Part: clamp for the outer rings of a ball screw's bearing pair. Datum: the screw's axis and the rings' rear face.

- Rings: 13 mm outside; the inner rings are 6.9 mm across and turn.
- The rings stand 0.6 mm proud of the body's floor. They must be clamped, even if the pair is 0.5 mm narrow.
- Floor threads: two M3, 9 mm either side of the axis. Each screw is tightened to 0.3 N m, about 500 N.
- A turning locknut, 8.1 mm over its corners, stands on the axis from 1.2 mm behind the datum.
- Room: a round-ended pocket 17.6 mm high, reaching 12.2 mm from the axis on the nearer side. A belt runs 5.5 mm behind the datum; button heads of 1.65 mm must fit below it.
- The screw's thrust is 90 N.
- We need 1,500 a year.

A flat plate resting only on the rings clamps them whatever their width, because it never reaches the floor. It is laser-cut from stainless 304. The screw holes lie 1.2 mm from the edge, so they are drilled.

The plate is a 17 mm disc with two ears of 2.9 mm radius. It reaches 11.9 mm from the axis, inside the pocket's 12.2 mm. A 10.5 mm bore clears the locknut by 1.2 mm and still covers the outer 1.25 mm of the rings.

The screws set the thickness. Across the bore 6.5 mm of width is left, and 500 N × 2.7 mm gives about 200 MPa in 2.5 mm sheet, barely under the 205 MPa yield, so the torque needs testing. In 2 mm it would be 310 MPa. With the heads it stands 4.15 mm high, 1.35 mm short of the belt. The clamp of about 1,000 N far exceeds the thrust.

The part in OpenSCAD (millimetres):

```openscad
// Bearing retainer.

$fn = 96;

eps = 0.01;

screw_clear = 3.4;  // M3
retainer_t = 2.5;
retainer_d = 17;
retainer_bore = 10.5;
retainer_pitch = 18;
retainer_ear_r = 2.9;  // its screws take 0.3 N m, in turns

module retainer() {
    difference() {
        linear_extrude(retainer_t)
            union() {
                circle(d = retainer_d);
                hull()
                    for (y = [-1, 1] * retainer_pitch / 2)
                        translate([0, y]) circle(r = retainer_ear_r);
            }
        translate([0, 0, -eps])
            cylinder(h = retainer_t + 2 * eps, d = retainer_bore);
        for (y = [-1, 1] * retainer_pitch / 2)
            translate([0, y, -eps])
                cylinder(h = retainer_t + 2 * eps, d = screw_clear);
    }
}

retainer();
```
